Could you draw the gas nozzle for our aluminium MIG torch? Owners unscrew it by hand to clean off spatter. z runs toward the arc.

It screws onto a seat with an M25 x 1 outside thread from z 16.7 to 26, behind which a 34 mm shoulder stands at z 14. An insulating sleeve 21.5 mm across reaches to z 31 inside it, and the tip holder, 14 mm across, to z 48. Argon, about 20 l/min, comes out of that holder sideways through four holes at z 34.5.

The contact tip is 10 mm across up to z 68 and tapers to 5 mm at its end, z 78. That end should sit a few millimetres inside the nozzle, and the gas should leave as a calm, even curtain round it. The nozzle is insulated from the weld current but takes the arc's heat. The torch must get into corners, so keep the front slim. 150 a year, plus spares.

A nozzle that is changed often should be cheap to turn, so it is free-cutting C360 brass from tube. Brass also leads the arc's heat back to the seat. 8 µm of nickel gives spatter less to stick to.

It runs from z 14, against the seat's shoulder, to z 82, so the contact tip sits 4 mm inside. The rear is 28 mm across, which leaves 1.5 mm of wall outside the M25 thread. From z 30 the outside tapers to 19 mm at the front for access to corners.

Inside, 23 mm clears the insulating sleeve by 0.75 mm all round. The bore then narrows evenly from z 34 to 74, which gathers the four jets of gas. The last 8 mm are a straight 15.5 mm bore, so the gas leaves parallel to the wire. At 20 l/min it flows at 333 / 1.89 = 176 cm/s there, counting the full bore. The front edge is 1.75 mm thick less a small chamfer, enough to bear cleaning.

The model, in CadQuery:

```python
"""Nozzle."""

import math
import cadquery as cq

LEAD = 0.5  # lead-in chamfer
D, TIP, BORE, START, END = 28, 19, 15.5, 14, 82

NOZZLE_THREAD = 25

r = NOZZLE_THREAD / 2
shoulder = START + 16

# the tip's chamfer is measured along the tapered outside
taper = math.atan2((D - TIP) / 2, END - shoulder)

# half section, from (radius, z) corners
result = (
    cq.Workplane("XZ")
    .polyline(
        [
            (r, START + LEAD),
            (r + LEAD, START),
            (D / 2, START),
            (D / 2, shoulder),
            (TIP / 2 + LEAD * math.sin(taper), END - LEAD * math.cos(taper)),
            (TIP / 2 - LEAD, END),
            (BORE / 2, END),
            (BORE / 2, END - 8),
            (r - 1, START + 20),
            (r - 1, shoulder),
            (r, shoulder),
        ]
    )
    .close()
    .revolve(360, (0, 0), (0, 1))
)
```
